At the end of each drone arm, this part carries the motor and houses its controller. Origin: rotor axis on the arm tube's axis; x outward, z up.

- Tube: carbon, 25 outside, 23 inside, ending at x −48, with a 2.6 hole underneath at x −86 to set the rotor upright. Three leads come out of it.
- Motor: seat at z −5, four M4 threads on a 30 circle at 45° to x, an 11.9 spigot 1.5 deep. Its phase leads need a slot 14 x 6 at x −22, long side across. The bell turns above z −3 with radius 33.
- Controller: 56 x 26 x 10, centred at x −12, fixed to a cover below. The cover meets you at z −18 and has M2.5 screws at x −51.5 and 25.5, y ±16.
- A bumper needs an M3 thread in the outer end, z −12.

Thrust is 90 N up, torque 2.4 N m. Rain. 600 a year.

Motor seat and tube clamp must stay true to each other under 90 N, so both are milled in one piece of 6061-T6, then anodised.

The tube is held from x −92 to −48, 44 mm, but from −55 on the box cuts away the seat under it, below z −8. Thrust presses just there, so only 37 mm are counted. About their middle, thrust makes 90 x 0.0735 = 6.6 N m, a couple of roughly 270 N toward the ends. The clamp's wall is 2.3 mm. A slit on each side and two M3 screws at x −85 close it, and an M2.5 screw from below enters the tube's hole.

The clamp slopes down and ends at x −38, which leaves 5 mm to the turning bell.

The box is 88 x 42 mm. Its roof is 3 mm thick, so short screws from inside hold the motor. The side walls are 2 mm, drawn in round the four cover screws. The outer end is 6 mm thick for the bumper's thread. An opening under the tube's end lets the leads down into the box.

Rain is kept out by sealant: the clamp's slits run to x −52, over the box, and from there the tube's sliding fit alone, 0.025 mm a side, would not bar the way to the controller. So the tube is bedded in silicone sealant, of a neutral-curing kind that spares the copper. Once the leads' plugs are through, the bore is coated from x −58 to −48. The tube follows and is screwed fast while the sealant is wet, and then the slits are filled from x −58 to −52. A tube that is taken out later breaks this seal, and needs a new one.

CAD program (build123d, mm):

```python
"""Pod."""

import math
from build123d import *

CLEAR = {2: 2.4, 2.5: 2.9, 3: 3.4, 4: 4.5}
LEAD_IN = 0.5  # chamfer of tube seats
WAY_R = 3.3  # corners of the cable ways
TUBE_D = 25  # carbon tube 25 x 23
TUBE_PLAY = 0.05
SLIT = 1.6
POD_X = (-57, 31)
POD_W = 42
POD_CORNER = 4
POD_TOP = -5
POD_SEAM = -18
POD_ROOF = 3
POD_WALL = 2
POD_END_WALL = 6
COVER_SCREWS = [(x, s * 16) for x in (-51.5, 25.5) for s in (1, -1)]
COVER_THREAD = 7.5
CLAMP_X = (-92, -46)
CLAMP_TOE = -38
CLAMP_R = 14.8
TUBE_END = -48
CLAMP_SLIT_END = -52  # from x -58 on, sealant fills the slits and beds the tube
CLAMP_SCREWS = [(-85, 18), (-85, -18)]
CLAMP_EAR_R = 3.6
CLAMP_EAR_Z = (-6, 3.5)
CLAMP_SLOT = (-70, 26, 4)  # x, length, width
POD_SCREW_X = -86  # a cross screw under the clamp sets the rotor upright
MOTOR_PCD = 30  # 4 x M4 of the motor's base
LEAD_WAY = (-22, 14, 6)  # x, length and width of the slot for the phase leads
TIP_Z = -12
CUT = Mode.SUBTRACT
RIGHT = (1, 0, 0)


def sin(degrees):
    return math.sin(math.radians(degrees))


def cos(degrees):
    return math.cos(math.radians(degrees))


def circle_of(diameter, count=4, start=45):
    return [(diameter / 2 * cos(start + 360 * k / count), diameter / 2 * sin(start + 360 * k / count)) for k in range(count)]


def both_sides(half):
    """A closed outline from its half at positive first coordinates."""
    return half + [(-p[0], *p[1:]) for p in reversed(half)]


POD_CORNERS = [(x, y) for y, x in both_sides([(POD_W / 2 - POD_CORNER, POD_X[0]), (POD_W / 2, POD_X[0] + POD_CORNER), (POD_W / 2, POD_X[1] - POD_CORNER),
                                              (POD_W / 2 - POD_CORNER, POD_X[1])])]


def level(z=0):
    """Sketch in x, y; it grows toward +z."""
    return Plane.XY.offset(z)


def wall_y(y=0):
    """Sketch in x, z; it grows toward -y."""
    return Plane.XZ.offset(-y)


def wall_x(x=0):
    """Sketch in y, z; it grows toward +x."""
    return Plane.YZ.offset(x)


def outline(plane, corners):
    """A polygon; a corner's third number is its radius."""
    edges, ends = [], []
    for before, corner, after in zip(corners[-1:] + corners[:-1], corners, corners[1:] + corners[:1]):
        at = Vector(corner[:2])
        back, ahead = (Vector(before[:2]) - at).normalized(), (Vector(after[:2]) - at).normalized()
        radius, half = (corner[2] if len(corner) > 2 else 0), back.get_angle(ahead) / 2
        reach = radius * cos(half) / sin(half)
        ends.append((at + back * reach, at + ahead * reach))
        if radius:
            edges.append(Edge.make_three_point_arc(ends[-1][0], at + (back + ahead).normalized() * (radius / sin(half) - radius), ends[-1][1]))
    edges += [Edge.make_line(a[1], b[0]) for a, b in zip(ends, ends[1:] + ends[:1]) if (a[1] - b[0]).length > 1e-6]
    with BuildSketch(plane) as sketch:
        make_face(edges)
    return sketch.sketch


def panel(plane, a0, a1, b0, b1, radius=0):
    with BuildSketch(plane) as sketch, Locations(((a0 + a1) / 2, (b0 + b1) / 2)):
        if radius:
            RectangleRounded(abs(a1 - a0), abs(b1 - b0), radius)
        else:
            Rectangle(abs(a1 - a0), abs(b1 - b0))
    return sketch.sketch


def discs(plane, diameter, spots=((0, 0),), bore=0):
    with BuildSketch(plane) as sketch, Locations(*spots):
        Circle(diameter / 2)
        if bore:
            Circle(bore / 2, mode=CUT)
    return sketch.sketch


def slots(plane, length, width, spots=((0, 0),), turn=0):
    with BuildSketch(plane) as sketch, Locations(*spots):
        SlotOverall(length, width, rotation=turn)
    return sketch.sketch


def lead_in(plane, diameter, spot=(0, 0), outward=1, width=LEAD_IN):
    """The cone that chamfers a bore's mouth; the bore opens toward the plane's outward side."""
    with BuildPart() as cone, Locations(Plane(plane.from_local_coords(spot), z_dir=plane.z_dir * -outward)):
        Cone(diameter / 2 + width, diameter / 2 - width, 2 * width, align=(Align.CENTER, Align.CENTER, Align.MIN))
    return cone.part


def radial(angle, height=0):
    """A plane through the tube's axis that faces up and to the side."""
    return Plane((0, 0, height), RIGHT, (0, sin(angle), cos(angle)))


def pod_plan(z):
    return outline(level(z), POD_CORNERS)


def pod_room(z):
    """The controller's room, drawn in at the four screws."""
    x0, x1, half, waist = POD_X[0] + POD_WALL, POD_X[1] - POD_END_WALL, POD_W / 2 - POD_WALL, 11.5
    side = [(x0, waist, 3.3), (x0 + 8, waist, 3.3), (x0 + 8, half, 3.3), (x1 - 4.2, half, 3.3), (x1 - 4.2, waist + 1, 3.3), (x1, waist - 4, 3.3)]
    return outline(level(z), side + [(x, -y, r) for x, y, r in reversed(side)])


(x0, x1), tip, r = CLAMP_X, CLAMP_SCREWS[0][1] + CLAMP_EAR_R, CLAMP_EAR_R
ear = [(CLAMP_R, -r - 3.3), (CLAMP_R, -r, 3.3), (tip, -r, 3.4), (tip, r, 3.4), (CLAMP_R, r, 3.3), (CLAMP_R, r + 3.3)]
with BuildPart() as pod:
    with BuildSketch(wall_x(x0)):
        Circle(CLAMP_R)
        Polygon(*both_sides([(7, -CLAMP_R), (CLAMP_R, -7), (CLAMP_R, CLAMP_EAR_Z[1]), (CLAMP_R - 1, CLAMP_EAR_Z[1] + 1.8)]), align=None)
    extrude(amount=CLAMP_TOE - x0)
    extrude(outline(wall_y(0), [(x1, CLAMP_R + 1), (CLAMP_TOE, POD_TOP + 3), (CLAMP_TOE + 1, POD_TOP + 3), (CLAMP_TOE + 1, CLAMP_R + 1)]), POD_W, both=True,
            mode=CUT)
    extrude(pod_plan(POD_SEAM), POD_TOP - POD_SEAM)
    extrude(outline(level(CLAMP_EAR_Z[0]), [(CLAMP_SCREWS[0][0] + x, y, *r) for y, x, *r in both_sides(ear)]), CLAMP_EAR_Z[1] - CLAMP_EAR_Z[0])
    extrude(discs(wall_x(x0), TUBE_D + TUBE_PLAY), TUBE_END - x0, mode=CUT)
    add(lead_in(wall_x(x0), TUBE_D + TUBE_PLAY, outward=-1), mode=CUT)
    extrude(pod_room(POD_SEAM), POD_TOP - POD_ROOF - POD_SEAM, mode=CUT)
    extrude(panel(level(POD_SEAM), TUBE_END - 4, TUBE_END + 6, -9, 9, WAY_R), 1 - POD_SEAM, mode=CUT)  # the leads leave the tube here
    extrude(slots(wall_y(0), 2 * (CLAMP_SLIT_END - x0), SLIT, [(x0, 0)]), POD_W, both=True, mode=CUT)
    for angle in (45, 0, -45):
        extrude(slots(radial(angle), *CLAMP_SLOT[1:], [(CLAMP_SLOT[0], 0)]), POD_W, mode=CUT)
    extrude(discs(level(0), CLEAR[3], CLAMP_SCREWS), 10, mode=CUT)
    extrude(discs(level(0), 3, CLAMP_SCREWS), -10, mode=CUT)  # M3
    extrude(discs(level(0), 2.5, [(POD_SCREW_X, 0)]), -CLAMP_R, mode=CUT)  # M2.5
    extrude(discs(level(POD_TOP), CLEAR[4], circle_of(MOTOR_PCD)), -POD_ROOF, mode=CUT)
    extrude(discs(level(POD_TOP), 12), -POD_ROOF, mode=CUT)  # the motor's spigot
    extrude(slots(level(POD_TOP), *LEAD_WAY[1:], [(LEAD_WAY[0], 0)], 90), -POD_ROOF, mode=CUT)
    extrude(discs(level(POD_SEAM), 2.5, COVER_SCREWS), COVER_THREAD, mode=CUT)  # M2.5
    extrude(discs(wall_x(POD_X[1]), 3, [(0, TIP_Z)]), -POD_END_WALL, mode=CUT)  # M3

result = pod.part
```
